A small three-phase tachometer sits at the back of a servo motor, and this is the sheet for its wound stator. Twenty make a 10 mm stack; that is 30,000 sheets a year.

From the shaft's axis: the stack is bonded into an aluminium cup bored 70. A ring magnet 40 across, with six poles facing outward, turns inside it and needs 0.5 mm of air. The phases must be 120 electrical degrees apart. Each coil has 55 turns of 0.4 mm wire round one tooth, a bundle 3.25 thick and 7 long radially, over 0.25 mm of fused powder insulation. The wire is laid in from the bore. Top speed is 3,000 rpm. Forces are negligible, but the voltage has to be equal in all phases.

With six poles, teeth 40° apart lie 120 electrical degrees apart, so nine teeth give three equal coils to each phase.

The bore is 41 for the air gap. The outside is 69.92, which leaves 0.04 all round for the adhesive. Slots run from radius 22 to 31: 9 mm for a 7 mm coil with its insulation. Teeth are 6 wide. Neighbouring coils then stay about 3 mm apart at their inner ends, and the slot mouths are 3 wide too, so the wire has a straight way in. Some 4 mm of ring remain outside the slots to close the magnetic path.

At 30,000 a year a progressive die pays, and it makes every tooth alike, which keeps the phases equal. The strip is 0.5 mm M400-50A, coated with bonding varnish.

The model, in build123d:

```python
"""Tacho lamination."""

from build123d import *

BOND_LINE = 0.04
SHEET_T = 0.5
TACHO_D = 70
TACHO_BORE = 41
TACHO_TEETH = 9
TACHO_TOOTH_W = 6
TACHO_MOUTH = 3
TACHO_SLOT_R = (22, 31)


def tacho_slots(inset=0):
    with BuildSketch() as slots:
        Circle(TACHO_SLOT_R[1] - inset)
        Circle(TACHO_SLOT_R[0] + inset, mode=Mode.SUBTRACT)
        with PolarLocations(sum(TACHO_SLOT_R) / 2, TACHO_TEETH):
            Rectangle(TACHO_SLOT_R[1] / 2, TACHO_TOOTH_W + 2 * inset, mode=Mode.SUBTRACT)
        with PolarLocations(TACHO_BORE / 2, TACHO_TEETH, 180 / TACHO_TEETH):
            Rectangle(4, TACHO_MOUTH - 2 * inset)
    return slots.sketch


slots = tacho_slots()
with BuildPart() as lamination:
    with BuildSketch():
        Circle((TACHO_D - 2 * BOND_LINE) / 2)
        Circle(TACHO_BORE / 2, mode=Mode.SUBTRACT)
        add(slots, mode=Mode.SUBTRACT)
    extrude(amount=SHEET_T)

result = lamination.part
```
